The lid of a large grill turns about a fixed axis. This part is its outer shell, between two cast ends. Positions are forward / up from that axis, in mm.

- The ends' inner faces are 956 apart. Each takes four 4.2 mm screws, at 311/-60, 281/39.5, 189/170.5 and 45/216.
- A thermometer with a 10 mm stem sits in the middle at 256/110. Its face leans back 35 degrees from vertical.
- Behind the lid stands a fixed hood, 944 wide over its side plates and within 226 of the axis from its front edge at 0/224 down to a height of -60. The shut lid must overlap that edge, and the opening lid must pass over the hood.
- The front deck lies at -141.
- 150 °C, rain, always in view. The lid is lifted by hand, so weight counts.
- 3,000 a year.

Weight and looks point to one thin sheet without seams: stainless 304, 1 mm thick. It weighs about 5 kg (0.64 m² x 7.9 kg/m²), and each extra half millimetre would add 2.5 kg to the lid.

The section has a front, a slope at 35 degrees for the thermometer, and a nearly flat top. Wide bends of 80 and 30 mm inside radius join them, folded on the brake. All screws lie 20 mm or slightly more inside the outer face, so end flanges 30 mm deep carry them. Flanges can't follow a curve on the brake, so they stop where the flats end.

At the rear, a short lip turns down 35 mm behind the hood's front edge. Its lower edge is 232.5 mm from the axis and passes the hood with about 6 mm to spare. The end flanges reach in to 209 mm from the axis, so they pass beside the hood, 5 mm clear of it on each side. At the bottom, the sheet turns inward 18 mm, which stiffens the long front edge and hides its cut. It ends 6 mm above the deck.

The part in OpenSCAD (millimetres):

```openscad
// Lid skin. The lid's axis is the line y = 335, z = 1110; forward is -y and up is +z.

$fn = 96;

SIDES = [-1, 1];
THIN = 1;
CLEAR = 4.8;
LID_X = 478;
SKIN = [[370, 1340], [370, 1351], [163, 1340], [4, 1113], [4, 975], [22, 975]];  // [y, z]
SLOPE_TOP = SKIN[2];
SLOPE_FOOT = SKIN[3];
SLOPE_MID = (SLOPE_TOP + SLOPE_FOOT) / 2;
SLOPE_UP = unit(SLOPE_TOP - SLOPE_FOOT);

SLOPE_SPOTS = [for (s = SIDES) SLOPE_MID + s * 80 * SLOPE_UP - 20 * left(SLOPE_UP)];
FLAT_SPOTS = [[24, 1050], [290, 1326]];

function unit(v) = v / norm(v);
function left(v) = [-v[1], v[0]];
function reverse(list) = [for (i = [len(list) - 1:-1:0]) list[i]];

// The points of an arc of radius r that rounds the corner p.
function corner(before, p, after, r) =
    r == 0 ? [p] :
    let (
        back = unit(before - p),
        on = unit(after - p),
        angle = acos(back * on),
        centre = p + unit(back + on) * r / sin(angle / 2),
        start = p + back * r / tan(angle / 2) - centre,
        from = atan2(start[1], start[0]),
        sweep = -sign(cross(back, on)) * (180 - angle),
        steps = $fn / 4
    )
    [for (i = [0:steps]) let (a = from + sweep * i / steps) centre + r * [cos(a), sin(a)]];

// A polygon with a radius at each corner.
module rounded(points, radii) {
    n = len(points);
    polygon([
        for (i = [0:n - 1])
            each corner(points[(i + n - 1) % n], points[i], points[(i + 1) % n], radii[i])
    ]);
}

// The section of a folded strip; the metal lies to the left of the path, which turns left.
module folded(path, t, radii) {
    last = len(path) - 1;
    lefts = [for (i = [0:last - 1]) left(unit(path[i + 1] - path[i]))];
    far = [
        for (i = [0:last])
            let (m = lefts[max(i - 1, 0)], n = lefts[min(i, last - 1)])
            path[i] + (m + n) * t / (1 + m * n)
    ];
    corners = concat([0], [for (r = radii) r + t], [0, 0], reverse(radii), [0]);
    rounded(concat(path, reverse(far)), corners);
}

// A square flange at x = half whose outer corner runs from a to b, both [y, z].
module flange(a, b, half, depth, t = THIN) {
    down = left(unit(b - a));
    translate([half, b[0], b[1]])
        rotate([atan2(down[1], down[0]), 0, 0])
            linear_extrude(norm(b - a))
                folded([[-3 * t, 0], [0, 0], [0, depth]], t, [t]);
}

// A side view folded across the width; flanges gives [leg, first, last]:
// how far the end flanges of a leg stay from its two corners.
module panel(path, half, flanges, depth, radii, t = THIN) {
    rotate([90, 0, 90])
        linear_extrude(2 * (half - 2 * t), center = true)
            folded(path, t, radii);

    for (f = flanges) {
        a = path[f[0]];
        b = path[f[0] + 1];
        way = unit(b - a);
        for (side = [0, 1])
            mirror([side, 0, 0])
                flange(a + way * f[1], b - way * f[2], half, depth, t);
    }
}

difference() {
    panel(SKIN, LID_X, [[1, 4, 18], [2, 18, 28], [3, 28, 4]], 30, radii = [THIN, 30, 80, THIN]);

    // screw holes through the flanges on both sides
    rotate([90, 0, 90])
        for (spot = concat(FLAT_SPOTS, SLOPE_SPOTS))
            translate(spot)
                cylinder(d = CLEAR, h = 2 * (LID_X + THIN), center = true);

    // dial hole in the slope
    translate([0, SLOPE_MID[0], SLOPE_MID[1]])
        rotate([atan2(SLOPE_UP[1], SLOPE_UP[0]), 0, 0])
            translate([0, -8, 0])
                cylinder(d = 10.5, h = 8, center = true);
}
```
